Between the two end discs of an air cylinder, a barrel has to contain up to 17.2 bar and give the piston's lip seals a surface to run on at 500 mm/s. It stands in a 57.15 mm seat, 1.1 mm deep, in each disc; the seat floors are 38.7 mm apart, and each has an O-ring groove that reaches out to 53.4 mm diameter. The seals run in a 50.8 mm bore but measure 51.2 mm when free, and must enter from an end without damage. Screws outside the barrel leave a 59.5 mm circle free and, with the mounting screws, press the discs onto its ends with about 42 kN; 2,000 are needed a year.

Pressure asks little here: with a 3.1 mm wall the hoop stress is 1.72 × 50.8/(2 × 3.1) = 14 MPa. The ends decide the wall, because the tube can bear only outside the O-ring groove. An outside diameter of 57.08 mm slips into the seats with 0.07 mm of play and, after a 0.2 mm edge chamfer, leaves a land of 284 mm². Under 42 kN that carries 148 MPa, and 6061-T6 yields at 240 MPa.

I turn and bore it from thick-walled pipe, which wastes less metal than solid bar. The bore is honed to 50.83 mm; hard anodising closes it to size and gives the seals a wear surface, which is then polished. At each end a lead-in of about 20 degrees opens the bore to 51.3 mm, just wider than the free seals. The length is the full 38.7 mm between the floors.

The model, in FreeCAD:

```python
"""Tube."""

import FreeCAD as App
import Part
from FreeCAD import Vector

BORE = 50.8
GAP = 36.5  # between the discs
SEAT_D = 57.15
SEAT_DEPTH = 1.1  # in each disc; leaves 0.85 of metal between the seat's floor and the air port drilled in from the disc's rim
TUBE_D = SEAT_D - 0.07  # slip fit in the seats
TUBE_L = GAP + 2 * SEAT_DEPTH
TUBE_BORE = BORE + 0.03  # as honed; the hard coat closes it to size and is polished to Ra 0.2
TUBE_LEAD_L, TUBE_LEAD_R = 0.7, 0.25  # 20 degree lead-in for the piston seals
TUBE_EDGE = 0.2  # clears the seat's corner


def half_section(*corners):
    """A face through (radius, z) corners, to revolve about Z."""
    points = [Vector(x, 0, z) for x, z in corners]
    return Part.Face(Part.makePolygon(points + points[:1]))


r = TUBE_BORE / 2
lead = half_section((0, 0), (r + TUBE_LEAD_R, 0), (r, TUBE_LEAD_L), (r, TUBE_L - TUBE_LEAD_L), (r + TUBE_LEAD_R, TUBE_L), (0, TUBE_L))
tube = Part.makeCylinder(TUBE_D / 2, TUBE_L)
tube = tube.makeChamfer(TUBE_EDGE, [e for e in tube.Edges if isinstance(e.Curve, Part.Circle)])
tube = tube.cut(lead.revolve(Vector(0, 0, 0), Vector(0, 0, 1), 360))

result = tube
Part.show(result)
```
